Two hose ends on a liquid filling machine must hold at 0.2 MPa and come off by hand for washing. At each, a soft hose of 8 mm outside and 5 mm inside is pushed over a nipple, and this piece fastens it there. Counted from the face of the nipple's 14 mm collar, an M10 x 1 outside thread runs from 2 to 7 mm. A 6 mm spigot follows up to 12 mm and narrows to 5.2 mm at 14 mm. The piece is handled with wet gloves and cleaned with the same agents as the pump. 120 are made a year.

A nut that squeezes the hose onto the spigot needs no separate clamp or ferrule that could be lost at the sink.

Its M10 x 1 thread is 9 mm deep, so it covers the whole of the nipple's thread and lets the nut come down to the collar. A 9 mm bore follows, which gives room to the hose where the spigot widens it. Stretched from 5 to 6 mm inside, the hose keeps its section and is √(6² + 8² - 5²) = 8.7 mm across, so its wall thins from 1.5 to about 1.3 mm.

From 11 mm on, the bore narrows to 8.2 mm. There the spigot is still 6 mm thick for 1 mm and then tapers, so the hose wall, 1.3 mm thick on the spigot, is squeezed to 1.1 mm. The 8 mm hose itself passes the neck freely.

Outside, the nut is 14 mm across, level with the collar, and 16 mm long, enough for two fingers. It is plain, without knurl or flats that would hold residue, at the price of less grip for a wet glove. The top edge has a 2 mm chamfer. It is drilled, tapped and parted from 316 bar.

CAD program (build123d, mm):

```python
"""Hose nut."""

from functools import cache
from build123d import *

LEAD_IN = 0.5
NIPPLE_THREAD = 10
HOSE_NUT = (14, 16)
HOSE_D = 8


def half_section(*points):
    """Half the section of a turned piece, from corners (diameter, z) or (diameter, z, chamfer)."""
    spots = [Vector(p[0] / 2, 0, p[1]) for p in points]
    path = []
    for k, (spot, point) in enumerate(zip(spots, points)):
        path += [spot + (other - spot).normalized() * point[2] for other in (spots[k - 1], spots[(k + 1) % len(spots)])] if point[2:] else [spot]
    return Face(Wire.make_polygon(path))


@cache
def make_hose_nut():
    diameter, height = HOSE_NUT
    with BuildPart() as nut:
        revolve(half_section((NIPPLE_THREAD, 0), (diameter, 0, LEAD_IN), (diameter, height, 2), (HOSE_D + 0.2, height), (HOSE_D + 0.2, 11), (NIPPLE_THREAD - 1, 11), (NIPPLE_THREAD - 1, 9), (NIPPLE_THREAD, 9)), Axis.Z)
    return nut.part


result = make_hose_nut()
```
